Fan air enters and leaves a 200 W projector lamp through an opening in each side wall, and this part must pass that air, stop burst fragments over 2 mm, shade the plastic wall from stray light and push the window forward. Taking x and z from the beam and y from the front face, the wall's inside leans outward by 0.6° toward the top, and 36 mm below the beam it runs through (25.2, 17), (26.5, 26.2) and (30.2, 32.9) and then straight back; the opening is 34.4 mm high from y 18 to 47.8, with a notch 7.4 mm high that ends at y 49.8. The window's rear edge is at x 21.5, y 6.9, and moulded uprights stand against the wall above and below the opening at y 31.7 to 34.7 and 40 to 42.6. Each lamp needs one on the left and one on the right, 60,000 a year.

Thin spring steel suits all four jobs: it stands the heat, blocks light and can press on the window. Stainless 301, 0.2 mm thick, comes from a progressive die, which pays at 60,000 a year.

Holes of 1.4 mm at 2.0 mm staggered pitch stay under the fragment limit and leave 1.54 / 3.46 = 44% open. The 0.6 mm webs are three thicknesses wide, so they pierce cleanly. No hole lies on a bend.

The sheet follows the wall in three facets, and notches with at least 0.2 mm of play set it over the uprights. Near the front a tongue 20.5 mm high slants inward behind the window's edge, so it pushes the glass both forward and to the centre. Bent only as far as the window's edge, it would touch the glass and not press on it. So the tongue's free shape, which the model shows, is bent 14° further inward, which puts it 2.9 × sin 14° = 0.7 mm past the window's edge; the sheet's whole front flexes to take this up. A 7 mm tab at the rear bears on the end of the notch and takes the thrust. Top and bottom are alike, so the same piece turned over fits the other side.

The model, in CadQuery:

```python
"""Vent screen. A perforated guard and light shield. Its flared middle facet faces the burner's chamber, and the projector's duct blows that way through the port in the reflector's side.
Its tongue bears on the window's rear edge, centres it and wedges it forward; its tab takes the thrust.
The tongue is modelled free, bent further inward than it sits."""

from math import asin, atan2, cos, degrees, dist, hypot, radians, sin, sqrt, tan
import cadquery as cq

PLAY = 0.2
DRAFT = 0.6
AXIS = 47.2  # height of the beam
BOX_LOW = 19.7
ROOM_X, ROOM_Y = 25.2, 2.3
SIDE_END = 53.5
VENT_Y, VENT_MID, VENT_H, VENT_R = 18, 30.6, 34.4, 5.5
PLATE_TOP = 11.2
EAR_X = 47
SEAT_Y = 33.5
SEAT_TOP = 26.5
PAD_T = 1.8
LAND_L = 1.2
STOP_T = 2.6
STOP_GAP = 0.5
LENS_D = 43
LENS_T = 5
SCREEN_T, SCREEN_H, SCREEN_R, MESH_D, MESH_PITCH = 0.2, 38.4, 0.8, 1.4, 2
FACETS = [(5, 8), (4, 29), (8, 0)]  # columns of holes, flare in degrees
CREASE = 1.2  # from a bend to the next column; the web there is wider than elsewhere
TAB_X, TAB_Y, TAB_H, TAB_R = 32.5, 49.7, 7, 1.2
TONGUE_ROOT, TONGUE_L, TONGUE_H, SLOT_END, RELIEF, RELIEF_L = 4.8, 5, 20.5, 15, 0.8, 0.6
TONGUE_FREE = 14  # degrees that the tongue is bent further than it sits; the screen's whole front yields
SCREEN_FRONT, SCREEN_REAR, SCREEN_CORNER = 2.6, 48.3, 1.5
NOTCH_R, NOTCH_WEB = 0.3, 0.3  # holes that would break into the notches for the seat are left out
RIM_T = 5.5
CLIP_T = 0.5


def step(point, length, angle):
    """The point a length further on in plan, at an angle from +y toward +x."""
    return point[0] + length * sin(radians(angle)), point[1] + length * cos(radians(angle))


def slope(run, angle=DRAFT):
    return run * tan(radians(angle))


COLUMN = MESH_PITCH * sin(radians(60))
KNEES = [(ROOM_X, VENT_Y - 1)]
for columns, flare in FACETS[:2]:
    KNEES.append(step(KNEES[-1], 2 * CREASE + (columns - 1) * COLUMN, flare))
INNER_X = KNEES[2][0]
LENS_Y = ROOM_Y - slope(AXIS - PLATE_TOP)
RIM_BACK = SEAT_Y + RIM_T
STOP_Y = RIM_BACK + CLIP_T + STOP_GAP
FRONT, ROOT = ((ROOM_X - slope(KNEES[0][1] - y, FACETS[0][1]), y) for y in (SCREEN_FRONT, TONGUE_ROOT))
SCREEN_LINE, SCREEN_RADII = [FRONT, *KNEES[1:], (INNER_X, TAB_Y), (TAB_X, TAB_Y)], [SCREEN_R, SCREEN_R, TAB_R]
LENS_EDGE = (LENS_D / 2, LENS_Y + LENS_T)
TONGUE_ANGLE = degrees(atan2(LENS_EDGE[0] - ROOT[0], LENS_EDGE[1] - ROOT[1]) + asin(SCREEN_T / 2 / dist(ROOT, LENS_EDGE)))
TONGUE_LINE = [FRONT, ROOT, step(ROOT, TONGUE_L, TONGUE_ANGLE - TONGUE_FREE)]


def make_strip(line, thickness, radii, height):
    """Sheet bent along its middle line in plan."""
    points = [cq.Vector(*p) for p in line]
    runs = [(b - a).normalized() for a, b in zip(points, points[1:])]
    normals = [cq.Vector(-run.y, run.x) for run in runs]
    miters = [(m + n) * (1 / (1 + m.dot(n))) for m, n in zip(normals, normals[1:])]
    offsets = [n * (thickness / 2) for n in (normals[0], *miters, normals[-1])]
    left = [p + o for p, o in zip(points, offsets)]
    right = [p - o for p, o in zip(points, offsets)]

    outline = cq.Sketch().polygon([*left, *reversed(right), left[0]])
    for i, radius in enumerate(radii):
        # the inside of the bend has the given radius
        inner, outer = (left, right) if runs[i].cross(runs[i + 1]).z > 0 else (right, left)
        for corner, r in ((inner[i + 1], radius), (outer[i + 1], radius + thickness)):
            nearest = cq.selectors.NearestToPointSelector(corner.toTuple())
            outline = outline.reset().vertices(nearest).fillet(r)
    return cq.Workplane("XY", origin=(0, 0, -height / 2)).placeSketch(outline.reset()).extrude(height)


def make_block(front, rear, height):
    """Block across the screen, from front to rear, centred in height."""
    return cq.Workplane("YZ", origin=(0, (front + rear) / 2, 0)).rect(rear - front, height).extrude(EAR_X)


def notches():
    """The floors of the two notches in which the screen sits on the seat's uprights, each by its ends (y, height)."""
    lean = slope(AXIS + SEAT_TOP - BOX_LOW) + PLAY
    return [[(y, sqrt(VENT_H ** 2 / 4 - (y - VENT_MID) ** 2) - PLAY) for y in ends]
            for ends in ((SEAT_Y - PAD_T - lean, SEAT_Y + LAND_L + lean), (STOP_Y - PLAY, STOP_Y + STOP_T + lean))]


def mesh():
    """The screen's holes as (facet, distance from the facet's start, height): those that the vent uncovers."""
    holes, column = [], 0
    lines = [(a, b) for a, b in notches()]
    lines += [(end, (end[0], SCREEN_H)) for floor in notches() for end in floor]
    floors = [cq.Edge.makeLine(cq.Vector(*a), cq.Vector(*b)) for a, b in lines]
    for facet, (start, (count, flare)) in enumerate(zip(KNEES, FACETS)):
        for along in (CREASE + k * COLUMN for k in range(count)):
            y, rows = step(start, along, flare)[1], int(VENT_H / MESH_PITCH)
            for z in (k * MESH_PITCH / 2 for k in range(-rows, rows + 1) if (k + column) % 2):
                corner = hypot(max(VENT_Y + VENT_R - y, 0), max(abs(z) - VENT_H / 2 + VENT_R, 0))
                uncovered = corner < VENT_R + MESH_D / 2 and hypot(max(y - VENT_MID, 0), z) < (VENT_H + MESH_D) / 2
                centre = cq.Vertex.makeVertex(y, abs(z), 0)
                if uncovered and all(edge.distance(centre) > MESH_D / 2 + NOTCH_WEB for edge in floors):
                    holes.append((facet, along, z))
            column += 1
    return holes


# side view of the screen
profile = make_block(SCREEN_FRONT - 0.05, SCREEN_REAR, SCREEN_H).edges("|X").fillet(SCREEN_CORNER)
profile = profile.union(make_block(VENT_Y, SIDE_END, TAB_H))
profile = profile.cut(
    make_block(TONGUE_ROOT - RELIEF_L, SLOT_END, TONGUE_H + 2 * RELIEF).edges("|X").fillet(RELIEF / 2)
)
for front, rear in notches():
    notch = (
        cq.Workplane("YZ")
        .polyline([front, rear, (rear[0], SCREEN_H), (front[0], SCREEN_H)])
        .close()
        .extrude(EAR_X)
        .edges("|X")
        .fillet(NOTCH_R)
    )
    profile = profile.cut(notch).cut(notch.mirror("XY"))

screen = make_strip(SCREEN_LINE, SCREEN_T, SCREEN_RADII, SCREEN_H).intersect(profile)
# the tongue's bend is tight enough to start within the relief
screen = screen.union(make_strip(TONGUE_LINE, SCREEN_T, [SCREEN_R], TONGUE_H))

holes = mesh()
for facet, (start, (_, flare)) in enumerate(zip(KNEES, FACETS)):
    plane = cq.Plane(
        origin=(*start, 0),
        xDir=(*step((0, 0), 1, flare), 0),
        normal=(*step((0, 0), 1, flare + 90), 0),
    )
    pins = (
        cq.Workplane(plane)
        .workplane(offset=-SCREEN_T)
        .pushPoints([(along, z) for f, along, z in holes if f == facet])
        .circle(MESH_D / 2)
        .extrude(2 * SCREEN_T)
    )
    screen = screen.cut(pins)

result = screen
```
